A stepper motor turns a vacuum capacitor whose shaft is live. This part carries the rotation across and keeps the voltage away from the motor. Distances run from the capacitor shaft's tip towards the motor.
- Capacitor shaft: 6 mm, with a flat 0.5 mm deep; its last 13.5 mm are free. Up to 3.8 kV peak.
- Coupling hub, metal, insulated from the motor by the coupling's acetal disc: starts at 36 mm, bore 10 mm, 10 mm deep, with an M4 set screw.
- Earthed partition from 4.5 to 12.5 mm, with a 31 mm hole on the axis. The part is fitted through this hole from the motor's side.
- Live metal, fasteners included, stays 8 mm from the partition.
- Torque 0.4 N m at most; 11.5 turns in 5 s, both ways.
- The capacitor's metal may reach an estimated 115 °C.
- 400 a year.

I turn this shaft from PEEK rod, which insulates and is still stiff at 115 °C. It is 56 mm long: 10 mm over the capacitor's shaft, 36 mm of plastic between the metal parts, and 10 mm in the coupling.

The capacitor's end is a head 25 mm across, with a reamed 6 mm bore. Its size serves the M4 set screw, which gets 7.5 mm of thread; plastic needs that length. The head still passes the 31 mm hole with 3 mm all round. The screw sits 5 mm from the head's end, sunk 2 mm below the surface. From its nearest edge to the rim of the partition's hole is √(7.5² + 5²) = 9 mm.

Beyond the head the shaft narrows to 16 mm, which leaves 7.5 mm of air over most of the hole's depth. A 9.95 mm spigot with a flat enters the coupling. It is the weakest section, 9.5 mm across the flat, yet 0.4 N m gives only about 16 x 400/(π x 9.5³) = 2.4 MPa of shear. Cones 3 mm long join the diameters, so there are no sharp steps between them.

The part in CadQuery (millimetres):

```python
"""Insulating shaft. z = 0 is the head's end, 10 mm before the capacitor shaft's tip; z runs towards the motor."""

import cadquery as cq

WALL_X, WALL_T = 201, 8
WALL_RF = WALL_X - WALL_T / 2
TUNE_X = 151
CAP_SHAFT = 6
COUPLING_D = 25
ENGAGE = 10
GRUB_AT = 5
FLAT = 0.5
SHAFT_L, SHAFT_HEAD, SHAFT_D, SPIGOT_D, FLAT_L = WALL_RF - TUNE_X + ENGAGE, 14, 16, 10, ENGAGE + 2
REAMED, DRILLED, REAM_STOCK = ENGAGE + 1.2, ENGAGE + 2, 0.2


def turned(profile):
    return cq.Workplane("XZ").polyline(profile).close().revolve(360, (0, 0, 0), (0, 1, 0))


SHAFT_OUTSIDE = [(SPIGOT_D / 2 - 0.5, SHAFT_L), (SPIGOT_D / 2 - 0.025, SHAFT_L - 0.5), (SPIGOT_D / 2 - 0.025, SHAFT_L - FLAT_L),
                 (SHAFT_D / 2, SHAFT_L - FLAT_L - 3), (SHAFT_D / 2, SHAFT_HEAD + 3), (COUPLING_D / 2, SHAFT_HEAD)]

# Reamed bore with a countersunk mouth, ending in the drill's point
DRILL_D = CAP_SHAFT - REAM_STOCK
SHAFT_BORE = [(0, 0), (CAP_SHAFT / 2 + 0.5, 0), (CAP_SHAFT / 2, 0.5), (CAP_SHAFT / 2, REAMED),
              (DRILL_D / 2, REAMED), (DRILL_D / 2, DRILLED), (0, DRILLED + 0.3 * DRILL_D)]

shaft = (
    turned([(0, 0), (0, SHAFT_L), *SHAFT_OUTSIDE, (COUPLING_D / 2, 0)])
    .faces("<Z").edges().chamfer(0.5)
    .cut(turned(SHAFT_BORE))
)

grub = cq.Workplane("YZ", origin=(0, 0, GRUB_AT)).circle(4 / 2).extrude(COUPLING_D)
flat = (
    cq.Workplane("XY", origin=(SPIGOT_D - FLAT, 0, SHAFT_L - FLAT_L))
    .rect(SPIGOT_D, SPIGOT_D)
    .extrude(FLAT_L)
)

result = shaft.cut(grub).cut(flat)
```
